A depth camera looks forward over the fingers of a picking robot and turns with its hand. Design what holds it. It stands on two posts with M2.5 threads, 16 mm apart across the hand. Datum: midway between the tops of the posts; x forward, z up.

The camera weighs 72 g and measures 25 mm deep, 90 wide and 25 high. Its flat back stands at x = 7.5, its middle at z = 17.25, and the back has two M3 threads, 45 mm apart, at that height. Its cable leaves at one end, from a plug that stands out 16 mm, and may tug with 10 N when it catches on a leaf. The view must not shift against the fingers, since the two are calibrated together. All screws should be reachable with the hand in place. Damp air, ten a year.

The posts ask for a level foot and the camera for an upright plate, so it is an L, printed in one piece in PA12 powder. Being one piece, it has no joint of its own that could slip and spoil the calibration. Its screwed joints to posts and camera still could: the holes leave 0.3 and 0.4 mm of play, and only friction holds them. So camera and fingers are calibrated once all four screws are tight, and again after a hard tug or when a screw has been loosened.

The foot is 4 mm thick, with two 2.8 mm holes for the posts' screws. The plate is 3 mm thick and 54 mm wide, enough to take the camera's screws at ±22.5 mm, and it has a notch in its top edge. M3 screws go in from behind, M2.5 from above, so a key reaches all four.

A tug of 10 N at the camera's height bends the plate's root with 10 × 13.25 = 133 N mm. Over the foot's 36 mm width that is only 2.5 MPa. The cable pulls 45 + 16 = 61 mm from the middle, so a tug forward or back also twists the root, with 10 × 61 = 610 N mm, or about 6 MPa in shear. PA12 bears both, but a thin nylon plate would still nod and twist. Three ribs, 2 mm thick, tie it to the foot up to the camera's middle. They stand at 0 and ±13 mm, clear of the screw heads at ±8 mm.

The part in CadQuery (millimetres):

```python
"""Camera bracket. Stands on two posts on the gripper servo and holds the camera by its back.
x is forward and z up; the point midway between the tops of the posts is (33.5, 0, 50.25) here."""

import cadquery as cq

SIDES = (-1, 1)
CLEAR = {2.5: 2.7, 3: 3.4}
SMALL = dict(tail=35.25, side=((-4, -28), (-11, -23)), end=8)
GRIP_SERVO_X = 44.5
CAMERA_X = 41
CAMERA_Z = 67.5
CAMERA_SCREW_Y = 22.5
POST_HIGH = 15
CAMERA_PLATE = 3
CAMERA_FOOT = 4
CAMERA_BRACKET_HALF = 27
CAMERA_BRACKET_TOP = 81
CAMERA_NOTCH = (11, 69.5)
CAMERA_FOOT_HALVES = (18, 15)
CAMERA_HEEL = 5
CAMERA_RIB_YS = (-13, 0, 13)
CAMERA_RIB = (7, 2)
CAMERA_POST_X, CAMERA_FOOT_Z = GRIP_SERVO_X + SMALL["side"][1][0], SMALL["tail"] + POST_HIGH

back, heel, sole = CAMERA_X - CAMERA_PLATE, CAMERA_POST_X - CAMERA_HEEL, CAMERA_FOOT_Z + CAMERA_FOOT
half = [(CAMERA_BRACKET_HALF, CAMERA_FOOT_Z), (CAMERA_BRACKET_HALF, CAMERA_BRACKET_TOP), (CAMERA_NOTCH[0], CAMERA_BRACKET_TOP), CAMERA_NOTCH]
front_half, heel_half = CAMERA_FOOT_HALVES

# Plate behind the camera, with a notch in its top
plate = (
    cq.Workplane("YZ", origin=(back, 0, 0))
    .polyline(half + [(-y, z) for y, z in reversed(half)])
    .close()
    .extrude(CAMERA_PLATE)
    .edges("|X and (<Y or >Y)")
    .fillet(3)
)
plate = (
    plate.edges("|X")
    .filter(lambda e: abs(e.Center().y) < CAMERA_NOTCH[0] + 1 and e.Center().z > CAMERA_BRACKET_TOP - 1)
    .fillet(1)
)
plate = (
    plate.edges("|X")
    .filter(lambda e: abs(e.Center().y) < CAMERA_NOTCH[0] + 1 and abs(e.Center().z - CAMERA_NOTCH[1]) < 1)
    .fillet(2)
)

# Foot on the posts
foot = (
    cq.Workplane("XY", origin=(0, 0, CAMERA_FOOT_Z))
    .polyline([(back, -front_half), (back, front_half), (heel, heel_half), (heel, -heel_half)])
    .close()
    .extrude(CAMERA_FOOT)
    .edges("|Z and <X")
    .fillet(3)
)
result = plate.union(foot)

# Ribs between foot and plate
for y in CAMERA_RIB_YS:
    rib = (
        cq.Workplane("XZ", origin=(0, y, 0))
        .polyline([(back, sole), (back - CAMERA_RIB[0], sole), (back, CAMERA_Z)])
        .close()
        .extrude(CAMERA_RIB[1] / 2, both=True)
    )
    result = result.union(rib)

# Screw holes for the posts and the camera
post_holes = (
    cq.Workplane("XY", origin=(0, 0, CAMERA_FOOT_Z))
    .pushPoints([(CAMERA_POST_X, s * SMALL["end"]) for s in SIDES])
    .circle((CLEAR[2.5] + 0.1) / 2)
    .extrude(CAMERA_FOOT)
)
camera_holes = (
    cq.Workplane("YZ", origin=(back, 0, 0))
    .pushPoints([(s * CAMERA_SCREW_Y, CAMERA_Z) for s in SIDES])
    .circle(CLEAR[3] / 2)
    .extrude(CAMERA_PLATE)
)
result = result.cut(post_holes).cut(camera_holes)
```
